Job: hold the upper end of a landing leg under the side rail of a 64 kg spraying drone, and let the leg be taken off for transport or repair.

Datum: the middle of the mounting face, z up, x across the rail. The rail is 40 mm wide. Above the face lie a 2 mm plate and the rail, with M5 nuts at x ±11, y ±24. The leg is an aluminium tube, 25 mm across with a 3 mm wall. It comes straight up on the datum axis and ends 6 mm below the face. An M5 bolt crosses it along x, 35 mm below the face.

Worst case is a landing on one side at twice the weight: 628 N upward on this leg, acting 112 mm outboard, which makes 70 N m. Mud, spray and water get at it. 600 a year.

The 70 N m sideways moment settles the shape; the upward push alone is small. The tube therefore sits deep: the socket is 60 mm long overall, with a 25.3 mm bore that grips 54 mm of leg. A 1 mm chamfer at the mouth helps the tube in.

The barrel is 32 mm across. Even if the full moment passed the cross-bolt's hole, it would see about 47 MPa, far below the yield of 6061-T6.

The flange is 40 x 64 x 6 mm, as wide as the rail. It stays solid over the bore, so the leg's end pushes straight against it when landing. The bolt only keeps the leg from dropping out in flight. The four M5 screws share the moment at about 1 kN each on the tension side, and their heads clear the barrel by 6 mm, enough for a key.

Barrel and flange are milled from one block. A weld would sit exactly where the moment is highest and soften the metal there.

The model, in FreeCAD:

```python
"""Leg socket."""

import FreeCAD as App
import Part
from FreeCAD import Vector

DOWN = Vector(0, 0, -1)
RIGHT = Vector(1, 0, 0)
CORNERS = [(-1, -1), (1, -1), (-1, 1), (1, 1)]
CLEAR = {3: 3.4, 4: 4.5, 5: 5.5, 6: 6.6, 8: 8.4}
AXIS_Z = 550
RAIL_H = 50
RAIL_Z0 = AXIS_Z - RAIL_H / 2
PLATE = 2
LEG_D = 25
SOCKET_D, SOCKET_H, SOCKET_FLANGE, SOCKET_SCREW = 32, 60, (40, 64, 6), (11, 24)
SOCKET_Z = RAIL_Z0 - PLATE  # the front sockets clamp the nose floor, the rear ones a shim
LEG_BOLT_Z = SOCKET_Z - 35


def turned(*points):
    """Revolves an outline of (radius, z) about z."""
    outline = Part.makePolygon([Vector(r, 0, z) for r, z in points + points[:1]])
    return Part.Face(outline).revolve(Vector(0, 0, 0), Vector(0, 0, 1), 360)


def drilling(at, along, d, depth):
    """A through hole from its mouth, run out 0.5 at both ends."""
    return Part.makeCylinder(d / 2, depth + 1, at - along * 0.5, along)


SOCKET_HOLE = drilling(Vector(-SOCKET_D / 2, 0, LEG_BOLT_Z - SOCKET_Z), RIGHT, CLEAR[5], SOCKET_D)
SOCKET_SCREWS = [drilling(Vector(a * SOCKET_SCREW[0], b * SOCKET_SCREW[1], 0), DOWN, CLEAR[5], SOCKET_FLANGE[2]) for a, b in CORNERS]
SOCKET_BORE = LEG_D + 0.3

length, width, thickness = SOCKET_FLANGE
flange = Part.makeBox(length, width, thickness, Vector(-length / 2, -width / 2, -thickness))
corner_edges = [e for e in flange.Edges if abs(e.CenterOfMass.z + thickness / 2) < 0.01]
flange = flange.makeFillet(6, corner_edges)

socket = flange.fuse(Part.makeCylinder(SOCKET_D / 2, SOCKET_H, Vector(0, 0, -SOCKET_H))).removeSplitter()
bore = turned((0, -thickness), (SOCKET_BORE / 2, -thickness), (SOCKET_BORE / 2, -SOCKET_H + 1), (SOCKET_BORE / 2 + 1, -SOCKET_H), (0, -SOCKET_H))
socket = socket.cut(bore)
socket = socket.cut([SOCKET_HOLE, *SOCKET_SCREWS])

result = socket.removeSplitter()
Part.show(result)
```
